The lift for a chamber lid hangs under the deck of a cabinet, and this block is what it hangs by. Datum: the underside of the steel pad above it, midway between the lift's two guide rods.

- Pad: 170 x 48 mm and 10 mm thick, with four M8 threads at x = ±73, y = ±11 mm. It can be reached only from below.
- Rods: 20 mm thick, at x = ±50 mm, tapped M8 in their ends, which lie 17 mm below the pad.
- Back plate: its front is 30 mm behind the rods; two M6 screws at x = ±32 mm, 12.5 mm below the pad.
- A bracket slides up past the front, 26 mm ahead of the rods. The carriage behind it stops 35.5 mm below the pad.

The hanging load is about 450 N, with a forward moment of 102 N m when someone leans on the lid. Make 20 a year.

All of the lift's load goes through the four pad bolts. The moment levers the block about the pad's rear edge, 35 mm behind the front bolts: 102 N m / (2 x 35 mm) = 1.5 kN each, which an M8 takes easily.

The block is 25 mm thick. Each rod enters an 8 mm deep socket from below, which locates it, and a screw from above pulls it in. That screw's head is sunk 9 mm deep, since the pad covers it, and 8 mm of metal is left between. The pad bolts go in from below, with heads sunk as deep, clear of the carriage.

In depth it runs from 23 mm ahead of the rods, 3 mm short of the passing bracket, to 30 mm behind them, where the back plate lies flat against it. It is as wide as the pad, 170 mm.

Milling from 6061 flat bar suits twenty blocks and places both sockets accurately, which keeps the rods parallel. The block is anodised.

CAD program (FreeCAD, mm):

```python
"""Lift head, the way up it hangs. Its underside is z = 0, so the datum, the pad's underside, is z = 25."""

import FreeCAD as App
import Part
from FreeCAD import Vector

BACK, UP = Vector(0, 1, 0), Vector(0, 0, 1)
FRONT = -BACK


def both(size):
    return -size, size


def grid(xs, ys, z=0):
    return [Vector(x, y, z) for x in xs for y in ys]


def shifted(points, by):
    return [point + by for point in points]


CLEAR = {3: 3.4, 4: 4.5, 5: 5.5, 6: 6.6, 8: 9, 10: 11, 12: 13.5}
LEAD_IN = 0.5
LIFT_W = 170
LIFT_BLOCK_T = 25
LIFT_REAR = 30
LIFT_BOLTS = grid(both(73), both(11))
BACK_SCREW_XS, GUIDES, GUIDE_D, GUIDE_SOCKET, GUIDE_COUNTERBORE = both(32), grid(both(50), [0]), 20, 8, (15, 9)
CARRIAGE_T = 52


def bore(shape, d, depth, points, way=UP):
    for point in points:
        shape = shape.cut(Part.makeCylinder(d / 2, depth, point, way))
    return shape


def lift_block(front, toward):
    """The block with its rod sockets and the back plate's threads; its rod side lies on z = 0 and its metal toward that way."""
    corner = Vector(-LIFT_W / 2, front, min(0, toward.z * LIFT_BLOCK_T))
    block = Part.makeBox(LIFT_W, LIFT_REAR - front, LIFT_BLOCK_T, corner)
    for guide in GUIDES:
        block = block.cut(Part.makeCone(GUIDE_D / 2 + LEAD_IN, GUIDE_D / 2, LEAD_IN, guide, toward))
    block = bore(block, GUIDE_D, GUIDE_SOCKET - LEAD_IN, shifted(GUIDES, toward * LEAD_IN), toward)
    block = bore(block, CLEAR[8], LIFT_BLOCK_T, GUIDES, toward)
    block = bore(block, *GUIDE_COUNTERBORE, shifted(GUIDES, toward * LIFT_BLOCK_T), -toward)
    return bore(block, 6, 12, grid(BACK_SCREW_XS, [LIFT_REAR], toward.z * LIFT_BLOCK_T / 2), FRONT)


head = lift_block(3 - CARRIAGE_T / 2, UP)
head = bore(head, CLEAR[8], LIFT_BLOCK_T, LIFT_BOLTS)
head = bore(head, *GUIDE_COUNTERBORE, LIFT_BOLTS)

result = head.removeSplitter()
Part.show(result)
```
